An LED board, 266 x 459 mm, is cooled from behind by two of these, one on each half, the second turned half a turn in the board's plane. Take x from the board's long centreline outwards and y from its mid-height, upwards for the first piece and downwards for the second.

- Heat: 68 W per piece. Two 120 mm fans, centred on the board's long centreline, blow straight at the backs of the pair.
- Tapping screws, 2.9 mm, come through the 1.6 mm board at x 24 and 88, y 218.5, 80.5, −57.5 and −195.5.
- M3 screws pass through to posts at x 40, y 195.5, 11.5 and −172.5, and at x 120, y 172.5, −11.5 and −149.5. The posts are welded, so their positions vary slightly.
- Thermal switches and cable clips need a flat, bare strip from x 102 to 125.
- Fan screws end 18 mm behind the board, and the wire clips on the rear cover 14.9 mm behind it.
- Quantity: 12,000 a year, all alike.

A constant section can be extruded, sawn and drilled, so I use aluminium 6063-T6 and run the fins lengthwise. The piece is 124 x 454 mm and starts 1 mm from the centreline, which leaves 2 mm between the pair.

Thirteen fins, 1.3 mm thick at 8 mm pitch, stand 12 mm off a 1.5 mm base. The total of 13.5 mm stays clear of the fan screws, and of the wire clips by 1.4 mm. Fins and base expose about 0.19 m². At 15 W/m²K, 68 W needs 68 / (0.19 x 15) = 24 K above the air.

The fins stop at x 101, so the outer strip is bare for switches and clips.

A 1.5 mm base gives a tapping screw little thread, so the section thickens to 3 mm in the two fin gaps where the screws bite, with 2.3 mm pilot holes. The six M3 holes are 4 mm, to take up the posts' scatter.

The model, in FreeCAD:

```python
"""Heat sink. The outer edge has no fins: it carries thermal switches and cable clips, and leaves room to push the wires' receptacles onto the mains inlet and switch beside it."""

import FreeCAD as App
import Part
from FreeCAD import Vector

M3_FLOAT = 4  # hole for an M3 screw whose thread is placed by a weld
ROWS, COLUMNS, PITCH, ROW_PITCH = 40, 8, 32, 23


def spot(row, column):
    return (column - (COLUMNS - 0.5 - row % 2) / 2) * PITCH, ((ROWS - 1) / 2 - row) * ROW_PITCH


BOARD_Y = ROWS * ROW_PITCH / 4
ROW_YS = [spot(r, 0)[1] - BOARD_Y for r in range(ROWS // 2)]
SINK_W, SINK_L, SINK_BASE, SINK_GAP = 124, 454, 1.5, 1
FIN_T, FIN_H, FIN_TIP, FIN_PITCH, FINS = 1.3, 12, 0.6, 8, 13
LAND_XS = (24, 88)
LAND_T = 3
TAP_PILOT = 2.3
SINK_SCREWS = [(x, ROW_YS[r]) for x in LAND_XS for r in (0, 6, 12, 18)]  # board to sink, over thermal paste
RIM_X = 120
SINK_HOLES = [(40, ROW_YS[r]) for r in (1, 9, 17)] + [(RIM_X, ROW_YS[r]) for r in (2, 10, 16)]  # sink and board to the standoffs


def bar(x, width, height):
    """A bar along the whole sink, centred on x, hanging down from z = 0."""
    return Part.makeBox(width, SINK_L, height, Vector(x - width / 2, -SINK_L / 2, -height))


fins = [bar((k + 0.5) * FIN_PITCH, FIN_T, SINK_BASE + FIN_H) for k in range(FINS)]
lands = [bar(x, FIN_PITCH, LAND_T) for x in LAND_XS]
sink = bar(SINK_GAP + SINK_W / 2, SINK_W, SINK_BASE).multiFuse(fins + lands).removeSplitter()

tips = [
    e for e in sink.Edges
    if e.CenterOfMass.z < -(SINK_BASE + FIN_H) + 0.01 and e.Length > SINK_L / 2
]
sink = sink.makeFillet(FIN_TIP, tips)

holes = [
    Part.makeCylinder(d / 2, LAND_T + 2, Vector(x, y, -LAND_T - 1))
    for d, places in ((M3_FLOAT, SINK_HOLES), (TAP_PILOT, SINK_SCREWS))
    for x, y in places
]
sink = sink.cut(holes)

result = sink
Part.show(result)
```
